This axle turns with a pair of wheel discs, one on each side of a fixed hub. The same axle serves the road wheels and the idlers, 1,800 a year.

From the hub's middle: two sealed 6204 bearings (20 x 47 x 14) have their outer faces at ±22. Their outer rings slide in the hub, so the inner rings must be tight on the axle. The discs have a 20 mm bore and an 11 mm web, and press on the inner rings. Closed caps leave room to ±43.

The idler is the worst case. In reverse at full torque the track pulls 3.6 kN on each disc, 38 mm from the middle. Stones and kerbs add knocks. The discs must come off for bearing changes with hand tools, and must not work loose in either direction of travel.

Bending decides the material. 3.6 kN acts 23 mm outside a bearing's centre, so a 20 mm axle sees 3,600 x 23 / 785 = 105 MPa, reversing as it turns. Quenched and tempered 42CrMo4 carries that with room for knocks. The axle is turned from bar and its seats are ground. The full bending moment passes through the corner between each bearing seat and the collar, and a sharp corner would start a crack there. Both corners have a radius of 0.6 mm, which clears the 1 mm corner of the bearing's ring. With it the stress rises about 2.2 times, to 230 MPa, roughly half of what this steel bears in reversed bending.

A 26 mm collar, 16 long, spaces the inner rings. The bearing seats are 20.01, tight in the rings. Outside them the diameter drops to 19.97, so that the discs slide on.

Each end has an M17 x 1 thread for a self-locking ring nut, which clamps disc, ring and collar together. The fine thread is small enough for the bearing to pass over. The ends stop at ±42.7, just inside the caps.

A live axle would spin with its nut, so each end has an 8 mm hex socket, 6 deep, to hold it with a key.

The model, in build123d:

```python
"""Wheel axle."""

import math
from build123d import *

SIDES = (-1, 1)
LEAD = 0.5  # lead-in chamfers
GAP = 44  # over the outer faces of the two bearings
DISC_WEB = 11
B6204 = (20, 47, 14)
WHEEL_AXLE = dict(bearing=B6204, collar=26, web=DISC_WEB, thread=17, pitch=1, end=42.7, socket=8)
RELIEF_W = 2.5
SEAT_R = 0.6  # where a bearing seat meets the collar; the 6204's ring has a corner of 1
SOCKET_H, SOCKET_DRILL_H, SOCKET_OVER = 6, 9, 0.2  # a hex key in the axle's end holds it against its nut


def half_section(*corners):
    """The section of a turned piece from corners (diameter, z) or (diameter, z, chamfer)."""
    flat = [Vector(c[0] / 2, c[1]) for c in corners]
    points = []
    for k, (corner, p) in enumerate(zip(corners, flat)):
        neighbours = (flat[k - 1], flat[(k + 1) % len(flat)])
        points += [p + (q - p).normalized() * corner[2] for q in neighbours] if len(corner) > 2 else [p]
    with BuildSketch(Plane.XZ) as section:
        with BuildLine():
            Polyline(*points, close=True)
        make_face()
    return section.sketch


def drill_point(d, angle=118):
    return d / 2 / math.tan(math.radians(angle / 2))


def hexagon(flats, z0=0):
    with BuildSketch(Plane.XY.offset(z0)) as section:
        RegularPolygon(flats / 2, 6, major_radius=False)
    return section.sketch


def clip_station(bearing):
    """From the middle of the hub to a bearing's inner face, where a circlip in the hub stops the outer ring."""
    return GAP / 2 - bearing[2]


def axle(bearing, collar, web, thread, pitch, end, socket):
    """Collar between the bearings, k6 seats, a slip seat for each disc, a fine thread with its relief, and a hex socket in each end."""
    inner, shoulder = clip_station(bearing), GAP / 2 + web - RELIEF_W - 0.5
    relief, drill, floor = thread - 1.5 * pitch, socket + SOCKET_OVER, end - SOCKET_DRILL_H
    half = [(collar, inner), (bearing[0] + 0.01, inner), (bearing[0] + 0.01, GAP / 2), (bearing[0] - 0.03, GAP / 2),
            (bearing[0] - 0.03, shoulder, LEAD), (relief, shoulder), (relief, shoulder + RELIEF_W), (thread, shoulder + RELIEF_W),
            (thread, end, 1), (drill, end), (drill, floor), (0, floor - drill_point(drill, 140))]
    with BuildPart() as shaft:
        revolve(half_section(*[(c[0], -c[1], *c[2:]) for c in half[::-1]], *half))
        collar_ends = shaft.edges().filter_by(GeomType.CIRCLE).filter_by(lambda edge: abs(abs((edge @ 0).Z) - inner) < 0.01)
        fillet(collar_ends.group_by(SortBy.RADIUS)[0], SEAT_R)
        for way in SIDES:
            extrude(hexagon(socket, way * end), -way * SOCKET_H, mode=Mode.SUBTRACT)
    return shaft.part


result = axle(**WHEEL_AXLE)
```
